Design the disposable tip that carries liquid on a hand pipettor; 20 million a year. Depths run from its top face.

- **Nose:** 6.8 mm across at its end, 9 mm deep, widening upward 0.07 mm per mm; diameters vary by 0.05 mm. The standard socket line is 7.4 mm at the top, narrowing at the same rate for 13 mm.
- **Ejector:** pushes down on the top face with up to 35 N.
- **Rack:** 7.9 mm holes at 9 mm pitch, 70 mm free below the deck, 30 mm above. The deck carries a mounting push of up to 40 N.
- **Liquid:** 1250 µL, staying 4 mm below the nose; visible, with checks at 100 and 500 µL.
- **Vessels:** the point enters a 5.5 mm bore 20 mm deep.

It sees 1 N sideways at the point, water, ethanol, bleach, sterilising radiation and 121 °C steam. Keep it under 0.8 g.

The tip must be a clear vessel, a spring and a seal at once, so I mould it in one shot of medical polypropylene.

- **Grip:** three rings, 3 to 5 mm deep, seal on the nose. A land from 7 mm down stops it rocking. The collar stretches 0.03 mm, for about 34 N of push. With no stop, off-size noses seat 0.7 mm higher or lower.
- **Rack:** eight ribs carry the push on feet 8.3 mm across and leave the wall between them springy. A 7.7 mm shoulder centres them in the hole. The rim is 8.7 mm, inside the pitch.
- **Volume:** a slim 18.5 mm end cone enters the vessel, and a wider barrel holds most of the fill. The full column stands 69 mm high, 6 mm below the nose, in an 84 mm tip.
- **Moulding:** the outside narrows from rim to point, so the cavity needs no split. The volume marks are therefore 0.05 mm steps. The rings are low enough to strip off the core.

CAD program (FreeCAD, mm):

```python
"""Tip. Its axis is z, with the orifice at 0 and the top face, from which depths run down, at 84."""

import math

import FreeCAD as App
import Part
from FreeCAD import Vector

LENGTH = 84
DRAFT = 0.5
RIM_D, RIM_HEIGHT = 8.7, 1
GATE_FLATS = 8.4  # across two flats on the rim, which keep the scars of the gates clear of the next tip
COLLAR_LENGTH = 23.5
COLLAR_TOP_D, COLLAR_FOOT_D = 8.1, 7.7
RIBS, RIB_WIDTH = 8, 0.7  # at the foot, which bears the push of mounting; draft widens them toward the rim
PILOT_HEIGHT = 0.4  # the shoulder slopes under the feet and centres the tip in the rack's hole, to 0.1
ROOT_R = 0.12
SHOULDER_Z = LENGTH - COLLAR_LENGTH
BAND_Z = LENGTH - RIM_HEIGHT
BARREL_Z = SHOULDER_Z - PILOT_HEIGHT
RIB_LENGTH = BAND_Z - SHOULDER_Z
RIB_FOOT_D = RIM_D - 2 * RIB_LENGTH * math.tan(math.radians(DRAFT))
RIB_TOP_WIDTH = RIB_WIDTH + 2 * RIB_LENGTH * math.tan(math.radians(DRAFT))
BARREL_TOP_D = 6.9  # it clears the socket of another tip, so that nested tips rest on their ribs and fall apart
MARK_500_Z, MARK_500_D = 41.5, 6.1
MARK_100_Z, MARK_100_D = 18.5, 5.0
MARK_STEP = 0.05
END_D = 1.4
WALL, KNEE_WALL = 0.4, 0.45  # the bore holds 100 and 500 uL at the graduations, and 1250 at 6 under the nose
ORIFICE_D = 0.8
SOCKET_D, SOCKET_TAPER, SOCKET_DEPTH = 7.4, 0.07, 13  # no stop, so that noses 0.05 over or under seat 0.7 higher or lower
MOUTH_D, LEAD_IN_DEPTH = 7.7, 1
RINGS, RING_DEPTH, RING_PITCH = 3, 3, 1
RING_HEIGHT, RING_WIDTH = 0.04, 0.6
LAND_DEPTH, LAND_RAMP = 7, 0.5  # from here down the wall grips the nose's end, so that the tip can't rock on its rings
ORIGIN, Z_AXIS = Vector(0, 0, 0), Vector(0, 0, 1)


def socket_point(depth, relief=0):
    """Radius and height of the standard's taper so far below the rim, or of the wall that is relieved behind it."""
    return Vector((SOCKET_D - SOCKET_TAPER * depth) / 2 + relief, 0, LENGTH - depth)


def make_outside():
    """The outside of the tip, solid: end cone, barrel, collar, rim and ribs."""
    rib = Part.Face(Part.makePolygon([
        Vector(0, -RIB_WIDTH / 2, SHOULDER_Z), Vector(0, RIB_WIDTH / 2, SHOULDER_Z),
        Vector(0, RIB_TOP_WIDTH / 2, BAND_Z), Vector(0, -RIB_TOP_WIDTH / 2, BAND_Z),
        Vector(0, -RIB_WIDTH / 2, SHOULDER_Z)])).extrude(Vector(RIM_D, 0, 0))

    # Ribs, trimmed to a drafted cone; a flute lies under each gate
    ribs = [rib.rotated(ORIGIN, Z_AXIS, (i + 0.5) * 360 / RIBS) for i in range(RIBS)]
    envelope = Part.makeCone(RIB_FOOT_D / 2, RIM_D / 2, RIB_LENGTH, Vector(0, 0, SHOULDER_Z))
    ribs = ribs[0].multiFuse(ribs[1:]).removeSplitter().common(envelope)

    # The rim is widest at its underside, where the mould parts
    inset = RIM_HEIGHT * math.tan(math.radians(DRAFT))
    rim = Part.makeCone(RIM_D / 2, RIM_D / 2 - inset, RIM_HEIGHT, Vector(0, 0, BAND_Z))
    flats = Part.Face(Part.makePolygon([
        Vector(-GATE_FLATS / 2, -RIM_D, BAND_Z), Vector(GATE_FLATS / 2, -RIM_D, BAND_Z),
        Vector(GATE_FLATS / 2 - inset, -RIM_D, LENGTH), Vector(-GATE_FLATS / 2 + inset, -RIM_D, LENGTH),
        Vector(-GATE_FLATS / 2, -RIM_D, BAND_Z)])).extrude(Vector(0, 2 * RIM_D, 0))
    rim = rim.common(flats)

    # End cone, barrel, shoulder and collar, with the seam under a rib
    profile = [
        (0, 0), (END_D / 2, 0),
        (MARK_100_D / 2, MARK_100_Z), (MARK_100_D / 2 + MARK_STEP, MARK_100_Z),
        (MARK_500_D / 2, MARK_500_Z), (MARK_500_D / 2 + MARK_STEP, MARK_500_Z),
        (BARREL_TOP_D / 2, BARREL_Z), (COLLAR_FOOT_D / 2, SHOULDER_Z), (COLLAR_TOP_D / 2, BAND_Z), (0, BAND_Z), (0, 0)]
    body = Part.Face(Part.makePolygon([Vector(r, 0, z) for r, z in profile])).revolve(ORIGIN, Z_AXIS, 360)
    body = body.rotated(ORIGIN, Z_AXIS, 180 / RIBS)
    outside = body.multiFuse([ribs, rim]).removeSplitter()

    # Round the roots of the ribs and of the rim
    roots = [
        e for e in outside.Edges
        if e.CenterOfMass.z > SHOULDER_Z + 0.1
        and all(math.hypot(v.X, v.Y) < COLLAR_TOP_D / 2 + 0.01 for v in e.Vertexes)]
    return outside.makeFillet(ROOT_R, roots)


def make_bore():
    """The room inside the tip, from the orifice to the mouth."""
    start = socket_point(LAND_DEPTH - LAND_RAMP, RING_HEIGHT)
    edges = Part.makePolygon([
        Vector(0, 0, 0), Vector(ORIFICE_D / 2, 0, 0),
        Vector(MARK_100_D / 2 - KNEE_WALL, 0, MARK_100_Z), Vector(MARK_500_D / 2 - WALL, 0, MARK_500_Z),
        Vector(BARREL_TOP_D / 2 - WALL, 0, BARREL_Z),
        socket_point(SOCKET_DEPTH), socket_point(LAND_DEPTH), start]).Edges
    # Sealing rings: low and round, so that they strip off the core
    for ring in reversed(range(RINGS)):
        depth = RING_DEPTH + ring * RING_PITCH
        ends = [socket_point(depth + side * RING_WIDTH / 2, RING_HEIGHT) for side in (1, -1)]
        edges.append(Part.makeLine(start, ends[0]))
        edges.append(Part.Arc(ends[0], socket_point(depth), ends[1]).toShape())
        start = ends[1]
    edges += Part.makePolygon([
        start, socket_point(LEAD_IN_DEPTH, RING_HEIGHT),
        Vector(MOUTH_D / 2, 0, LENGTH), Vector(0, 0, LENGTH), Vector(0, 0, 0)]).Edges
    return Part.Face(Part.Wire(edges)).revolve(ORIGIN, Z_AXIS, 360)


result = make_outside().cut(make_bore())
Part.show(result)
```
